Design the threaded outlet through which the oil of a small hydraulic power unit is drained, 2,000 a year. It belongs at a 20 mm hole in the tank, a lying steel cylinder of 178 mm outside diameter and 1.5 mm wall; the hole is 170 mm behind the tank's front face and 45° up from its lowest line, with the floor 95 mm below the tank's axis. A bought M14 x 1.5 plug closes it, with a 19 mm collar, a shank reaching 12 mm below that collar and a copper ring of 14 x 18 x 1.5 mm, and it is tightened with a spanner at every oil change, while the outlet sees only the weight of the oil, at an estimated 64 °C, and workshop dust.

A copper ring seals only if it lies flat and central under the plug, so the seat decides this part. It is a recess 18.5 mm wide and 0.7 mm deep, which centres the 18 mm ring. The ring stands 0.8 mm proud, so the plug's 19 mm collar presses on copper and not on the rim.

Below the seat the thread is 11.8 mm long. The plug reaches 12 − 1.5 = 10.5 mm into it and so ends inside the boss.

The boss is turned and tapped from mild steel bar, which can be welded to the steel tank. Its 19.8 mm spigot finds the 20 mm hole. The spigot is only 2.5 mm long: enough to pass the curved wall, while standing no more than 1 mm above the inside, where a longer one would dam up more oil. The 25 mm body has a flat underside, since the shell falls away by only 0.9 mm at its edge and the weld can fill that.

The model, in build123d:

```python
"""Drain boss, drawn seat up: z = 0 is the tank's outside at the hole's middle, and z points straight out of the tank."""

from collections import namedtuple
from build123d import *

Thread = namedtuple("Thread", "d pitch core")
M14C = Thread(14, 1.5, 12.5)
BOSS_D = 25
BOSS_H = 10
BOSS_HOLE = 20
BOSS_SPIGOT = 2.5
BOSS_SPOT = 18.5
BOSS_SPOT_DEEP = 0.7


def turned(*profile):
    """The solid that a closed list of (diameter, z) gives about the z axis."""
    with BuildPart() as solid:
        with BuildSketch(Plane.XZ):
            with BuildLine():
                Polyline(*[(d / 2, z) for d, z in profile], close=True)
            make_face()
        revolve(axis=Axis.Z)
    return solid.part


def drain_profile():
    return [(BOSS_HOLE - 0.2, -BOSS_SPIGOT), (BOSS_HOLE - 0.2, 0), (BOSS_D, 0), (BOSS_D, BOSS_H - 1), (BOSS_D - 2, BOSS_H)]


seat = BOSS_H - BOSS_SPOT_DEEP

result = turned((M14C.d, -BOSS_SPIGOT), *drain_profile(), (BOSS_SPOT, BOSS_H), (BOSS_SPOT, seat), (M14C.d, seat))
```
